- Joins a drone's leg tube to the flat plate that carries its landing skid.
- Datum: the skid's axis, y along the skid, z up the leg.
- Leg: 16 mm tube, its end at z = 22. A 2.7 mm hole crosses it at z = 29, square to y.
- Plate: 1.5 mm thick, in the plane of leg and skid. Its 2.7 mm holes lie at y = ±4.5, z = 15.5. Its middle ends at z = 19.7; beside the leg, from y = ±11.2 outward, it rises to z = 26.
- Skid: 10 mm tube along the datum.
- Load: 4.3 N m in the plate's plane, when one skid end takes the whole weight.
- The skid must stay square to the leg.
- Lands on wet grass. Required: 4,000 a year.

A round tube above and a flat plate below suggest a cup that ends in a fork. I turn it from 6061-T6 and mill the rest.

The cup is 20 mm across with a 16.1 mm bore, and it holds 12.5 mm of the tube. It passes between the plate's two shoulders. Flats 18.5 mm apart seat the head and nut of a cross bolt, which stops the tube from turning. They leave 1.2 mm of wall.

Below a 2 mm floor the fork is 10 mm wide with a 1.6 mm slot. Each tine is 4.2 mm thick. One is drilled clear and the other tapped, so two screws draw them together on the plate. Nine millimetres apart, the screws alone would take 4,330 / 9 = 481 N each. On the plate that is 481 / (2.5 x 1.5) = 128 MPa.

With dry joints the skid would not stay square under that load. Tightened to 0.4 N m, a screw pulls with about 800 N, so friction on the plate's two faces holds 2 x 0.15 x 800 = 240 N at best, and the stubby tines spend part of that pull on closing the slot's 0.1 mm of play. The plate would then slip 0.1 mm in its 2.7 mm holes, 4.5 mm from the middle: 1.3° each way. The tube would also rock about the cross bolt, by 0.1 mm over 12.5 mm, or 0.5° each way. So I have both joints bonded: structural epoxy on roughened, degreased faces fills the 0.05 mm a side in slot and cup, and the skid is held square until it sets. The screws and the bolt stay in, should a bond fail. The plate's two bonded faces together have a polar moment of about 7,800 mm⁴ and reach 10.6 mm from their middle, so the 4.3 N m puts 4,330 x 10.6 / 7,800 = 5.9 MPa of shear on their corners, and such an epoxy bears 15 MPa or more. Tube, socket and plate are then one piece: if one of them bends, all three are replaced.

Toward the tip the fork tapers from 20 to 14 mm to save weight. It ends 11.5 mm from the datum, clear of the skid.

CAD program (OpenSCAD, mm):

```openscad
// Leg socket. The skid's axis is the y axis; the gusset lies in the fork.
// Leg tube and gusset are bonded in: cup and slot leave 0.05 a side for the epoxy.

$fn = 96;

THREAD = 2.5;
CLEAR = 2.7;
EDGE = 0.3;  // edge break and lead-in of machined pieces
FULL_SHEET = 1.5;

SOCKET_D = 20;
SOCKET_TIP_D = 14;
SOCKET_FLATS = 18.5;
SOCKET_BORE = 16.1;

// above the skid's axis
SOCKET_TIP = 11.5;
SOCKET_FORK = 20;
SOCKET_FLOOR = 22;
SOCKET_BOLT = 29;
SOCKET_TOP = 34.5;

FORK_WIDTH = 10;
FORK_SLOT = FULL_SHEET + 0.1;
FORK_SCREW_Y = 4.5;
FORK_SCREW_Z = 15.5;

eps = 0.01;
r = SOCKET_D / 2;
bore = SOCKET_BORE / 2;

// A solid from its half section, as [radius, z].
module turned(profile) {
    rotate_extrude() polygon(profile);
}

// A block centred on the z axis, standing on z = 0.
module block(x, y, z) {
    translate([-x / 2, -y / 2, 0]) cube([x, y, z]);
}

// Cuts everything outside two flats, up to a height.
module flats(across, top) {
    for (k = [1, -1])
        translate([k * (across + SOCKET_D) / 2, 0, 0])
            block(SOCKET_D, 2 * SOCKET_D, top);
}

// A hole along x, right through.
module cross_hole(d, y, z) {
    translate([0, y, z]) rotate([0, 90, 0])
        cylinder(d = d, h = 2 * SOCKET_D, center = true);
}

difference() {
    turned([
        [0, SOCKET_TIP],
        [SOCKET_TIP_D / 2, SOCKET_TIP],
        [r, SOCKET_FORK],
        [r, SOCKET_TOP - EDGE],
        [r - EDGE, SOCKET_TOP],
        [bore + EDGE, SOCKET_TOP],
        [bore, SOCKET_TOP - EDGE],
        [bore, SOCKET_FLOOR],
        [0, SOCKET_FLOOR]
    ]);

    flats(SOCKET_FLATS, SOCKET_TOP + 1);
    flats(FORK_WIDTH, SOCKET_FORK);
    block(FORK_SLOT, 2 * SOCKET_D, SOCKET_FORK);

    // fork screws: clearance in the +x cheek, thread in the other
    for (k = [1, -1]) {
        cross_hole(THREAD, k * FORK_SCREW_Y, FORK_SCREW_Z);
        translate([0, k * FORK_SCREW_Y, FORK_SCREW_Z]) rotate([0, 90, 0])
            cylinder(d = CLEAR, h = FORK_WIDTH / 2 + eps);
    }

    cross_hole(CLEAR, 0, SOCKET_BOLT);
}
```
